- One person lifts a 19 kg vacuum pump by this piece alone, with a bare hand.
- It stands on a flat ledge across the pump, 141 mm wide and 20 mm deep. Datum: the ledge's surface, the pump's centre plane and the ledge's motor-side edge.
- Two M5 threads, 10 mm deep, go down into the ledge at ±62.5 mm from the centre plane, 8.5 mm from the edge.
- Behind the ledge, from 29.5 mm, a wall rises 27 mm. In front, the motor's box begins 32 mm before the edge and stands 72 mm high.
- Load: 375 N upward at the middle of the grip, twice the pump's weight.
- Four fingers need about 80 mm.
- Yearly need: 4,000.

The hand sets the loop: 84 mm clear between the legs at the top, and 52 mm from ledge to bar. It is die-cast in A380, which gives legs, feet and bar in one piece.

The bar is 11 mm high and 17 mm deep. A groove 5 mm wide and 13 mm deep, open toward the motor, keeps the walls at 3 to 4 mm so that they cast soundly. Taken as a beam on legs 95 mm apart, it sees 375 × 95 / 4 = 8,900 Nmm. On about 280 mm³ that is 32 MPa, against a yield strength near 160.

The feet reach outward to the screws, so a key comes straight down beside the legs. The heads are sunk in 9.5 mm counterbores. The undersides are faced by 0.7 mm to sit flat on the ledge. The edges on the far side are rounded by 1 mm for the hand. Those toward the motor, the bar's own and the groove's, are rounded by 0.5 mm along the whole grip, after the casting is trimmed. Left sharp, they would cut into the bare fingers that carry 19 kg on them.

The model, in CadQuery:

```python
"""Handle.

x is across from the pump's centre plane, y is up, and z runs from the ledge's motor-side edge away from the motor.
The feet are cast down to y = 0 and faced to y = 0.7, which is the ledge's surface.
"""

import cadquery as cq

CLEAR = {4: 4.5, 5: 5.5, 6: 6.6}
SINK_D = {5: 9.5, 6: 10.5}                    # counterbores
WALL = 4
HANDLE_T, HANDLE_H, HANDLE_BAR, HANDLE_TOP, HANDLE_ROOT = 17, 63.5, 11, 53, 56.5
HANDLE_FOOT, HANDLE_FOOT_H, HANDLE_SCREW, HANDLE_SEAT, HANDLE_STOCK = 69.5, 11, 62.5, 6, 0.7


def mirrored(half):
    return half + [(-x, y) for x, y in half[::-1]]


def handle_line(inset, foot):
    """The handle's outline, so far inside its outer face."""
    return [(HANDLE_ROOT - inset, foot), (HANDLE_TOP - inset, HANDLE_H - inset)]


def bow(outer, inner):
    """The sketch between two outlines, open at the feet."""
    points = mirrored(outer) + mirrored(inner)[::-1]
    return cq.Sketch().polygon(points + points[:1])


def handle_casting():
    loop = (
        bow(
            [(HANDLE_FOOT, 0), (HANDLE_FOOT, HANDLE_FOOT_H), *handle_line(0, HANDLE_FOOT_H)],
            handle_line(HANDLE_BAR, 0),
        )
        .vertices(">Y").fillet(4)
        .reset()
        .vertices(cq.selectors.BoxSelector((-HANDLE_FOOT - 1, 1, -1), (HANDLE_FOOT + 1, HANDLE_H - 6, 1)))
        .fillet(1.5)
        .reset()
    )
    body = (
        cq.Workplane("XY")
        .placeSketch(loop)
        .extrude(HANDLE_T, taper=1.2)
        .faces(">Z").edges("not <Y").fillet(1)
    )
    # cored from the motor's side
    groove = bow(handle_line(3, 5), handle_line(HANDLE_BAR - 3, 5)).vertices().fillet(1.5).reset()
    core = (
        cq.Workplane("XY")
        .placeSketch(groove)
        .extrude(HANDLE_T - WALL, taper=2.5)
        .faces(">Z").edges().fillet(0.8)
    )
    return body.cut(core)


stock = cq.Workplane("XY", origin=(0, HANDLE_STOCK - 2, 0)).box(
    3 * HANDLE_FOOT, 2, 3 * HANDLE_T, centered=(True, False, True)
)

result = (
    handle_casting()
    .faces("<Z").edges("not <Y").fillet(0.5)  # after trimming: bare fingers bear on these edges
    .cut(stock)
    .copyWorkplane(cq.Workplane("ZX", origin=(0, HANDLE_FOOT_H, 0)))
    .pushPoints([(HANDLE_T / 2, s * HANDLE_SCREW) for s in (-1, 1)])
    .cboreHole(CLEAR[5], SINK_D[5], HANDLE_FOOT_H - HANDLE_SEAT)
)
```
